Background: a generator's voltage regulator measures line voltage through a small transformer. This part is the main piece of its iron core. A separate straight yoke, glued on, closes the magnetic circuit.

- Highest voltage: 0.07 V per turn, at 50 Hz.
- Peak flux density: no more than 1.4 T in the iron itself.
- The coils are wound beforehand on a former, which slides on from one end. It needs 6.8 mm beside the iron it encloses and 20.6 mm along it.
- The former's bore and the case will be made to suit the core.
- Core and yoke together must fit within 45 x 37 mm, seen from above.
- The whole is sealed in epoxy.
- 20,000 a year.

The flux sets the section: 0.07 / (4.44 x 50 x 1.4) gives 225 mm² of iron. A 14 mm tongue and an 18 mm stack give 252 mm², or about 239 mm² of steel after 5% for the insulation between the sheets. The flux density is then 1.32 T. A 16 mm stack would have only 213 mm² and miss the limit.

The shape is an E, 42 mm wide and 28 mm deep, open at the front so that the wound former slides on. Its windows are 7 x 21 mm. The outer legs and the back are 7 mm wide, half the tongue, because each carries half its flux. With a 7 mm yoke the core closes at 42 x 35 mm.

The sheets are 0.5 mm electrical steel, M400-50A, which keeps eddy currents low. They are stamped and interlocked. Two E shapes cut tip to tip leave window slugs of 7 x 42 mm, the size of the yoke's sheets.

The model, in OpenSCAD:

```openscad
// Sensing core. The stack of E laminations, open to the front; it seats on the case's shoulder.

$fn = 96;

CASE_WALL = 1;

case_h = 26.5;  // height of the shoulder
ei = 42;        // size of the EI lamination
stack = 18;

tongue = ei / 3;
window = ei / 6;
axis_z = case_h - CASE_WALL - stack / 2;

eps = 0.01;

module lamination() {
    difference() {
        translate([0, window / 2])
            square([ei, ei / 2 + window], center = true);
        for (side = [-1, 1])
            translate([side * (tongue + window) / 2 - window / 2, -ei / 4 - eps])
                square([window, ei / 2 + eps]);
    }
}

module core() {
    translate([0, 0, axis_z])
        linear_extrude(height = stack, center = true)
            lamination();
}

core();
```
